A robot backs onto a charging dock. Its two contact strips lie on an insulating plate, which has to be held away from the rear panel, with the live terminals behind it shut in. That spacer is wanted here, 200 a year.

- Insulating plate: 180 x 50 mm, with M4 threads at 164 x 34 mm. The strips' face stands 11 mm above the plate's back.
- Stop buttons nearby stand 39 mm off the panel; the strips must stand at least 5 mm further out.
- Terminals reach 14 mm back from the strips' rear face, which lies 5 mm in front of the plate's back.
- Their leads enter through a panel window 30 mm wide and 36 mm high, centred 38 mm to one side of the middle.
- Screws come from inside the robot, through panel and spacer, into the plate.
- If the robot drives on against the dock, it pushes with 730 N.
- It must not conduct.

Holding off, enclosing and insulating can all be done by one hollow frame. At 200 a year a mould would not pay, so it is printed from PA12 powder, which does not conduct.

The frame follows the plate's 180 x 50 mm outline with 3 mm walls. Its height of 35 mm brings the strips out to 46 mm, 7 mm beyond the stop buttons. The terminals fit inside with room for the leads to turn.

Four bosses, 12 mm square, merge into the corners. Their 5.4 mm holes let the M4 screws pass freely into the insulating plate. A 3 mm web across the middle halves the plate's unsupported length and stays clear of the lead window.

The walls alone have about 1,320 mm² of section, so a push of 730 N loads them with only 0.6 MPa.

The part in CadQuery (millimetres):

```python
"""Charge plinth. Stands on the rear panel at z = 0, and shuts in the strips' terminals."""

import cadquery as cq

BRACKET_HOLE = 5.4  # clears an M4 screw by 0.7 all round
INSULATOR_L = 180
INSULATOR_W = 50
INSULATOR_SCREWS = (164, 34)
PLINTH_H, PLINTH_WALL, PLINTH_BOSS = 35, 3, 12  # brings the strips out 46, which is 7 beyond the stop buttons

cavity = (
    cq.Workplane("XY")
    .rect(INSULATOR_L - 2 * PLINTH_WALL, INSULATOR_W - 2 * PLINTH_WALL)
    .extrude(PLINTH_H)
    .edges("|Z")
    .fillet(6 - PLINTH_WALL)
)
rib = cq.Workplane("XY").rect(PLINTH_WALL, INSULATOR_W).extrude(PLINTH_H)
bosses = (
    cq.Workplane("XY")
    .rarray(*INSULATOR_SCREWS, 2, 2)
    .rect(PLINTH_BOSS, PLINTH_BOSS)
    .extrude(PLINTH_H)
    .edges("|Z")
    .fillet(2)
)

plinth = (
    cq.Workplane("XY")
    .rect(INSULATOR_L, INSULATOR_W)
    .extrude(PLINTH_H)
    .edges("|Z")
    .fillet(6)
    .cut(cavity)
    .union(rib)
    .union(bosses)
    .faces(">Z")
    .workplane(origin=(0, 0, 0))
    .rarray(*INSULATOR_SCREWS, 2, 2)
    .hole(BRACKET_HOLE)
)

result = plinth
```
